Please design the travelling nut that raises and lowers a drone's leg. It rides on a stainless M5 × 0.8 screw and must not turn with it.

Measured from the screw's axis, along the nut:

- Two prongs of the leg's lever stand from 3 to 13.5 mm out on each side, with slots 10.1 mm wide.
- Two fixed cheeks stand from 14.55 to 21 mm out, also with 10.1 mm slots, parallel to the screw.
- A circuit board lies just outside one cheek. It senses a magnet, 4 mm across and 2 mm thick, carried in the nut's end.

The stroke is 35.2 mm. In a hard landing the prongs press on the nut with 900 N in all, almost square to the screw, and the cheeks hold it. It works greased, outdoors. Quantity: 300 a year.

A plain 10 mm round bar fits both pairs of slots with 0.1 mm of play and slides without rolling, since the screw passes through it. Free-cutting brass runs well on a stainless screw and comes as bright bar of this diameter, so turning only has to face and chamfer it.

The length is 41 mm, half a millimetre inside each cheek's outer face, so the nut never touches the board. Less its 0.4 mm chamfer, each end bears on 5.55 mm of cheek: 900 N / (2 × 5.55 × 10) = 8.1 MPa.

The M5 thread is tapped across the middle, 10 mm long or about 12 turns. That is also the weakest section. Each prong's 450 N acts about 9.1 mm inside the cheek's reaction, so the bending stress there is about 52 MPa, which brass carries easily. One end has a pocket 4.1 mm across and 2 mm deep, which leaves the magnet flush and 0.05 mm all round for glue.

The part in CadQuery (millimetres):

```python
"""Trunnion nut. It slides in the slots of bracket and lever without rolling; the slots and its thread take waterproof PTFE grease."""

import cadquery as cq

LEAD_IN = 0.4
GLUE_GAP = 0.1
SCREW_M = 5
NUT_D = 10
NUT_L = 41
MAGNET_D, MAGNET_T = 4, 2

screw_hole = cq.Workplane("YZ").circle(SCREW_M / 2).extrude(NUT_D, both=True)

nut = (
    cq.Workplane("XY")
    .cylinder(NUT_L, NUT_D / 2)
    .faces("|Z")
    .edges()
    .chamfer(LEAD_IN)
    .cut(screw_hole)
    .faces(">Z")
    .workplane(origin=(0, 0, 0))
    .hole(MAGNET_D + GLUE_GAP, MAGNET_T)
)

result = nut
```
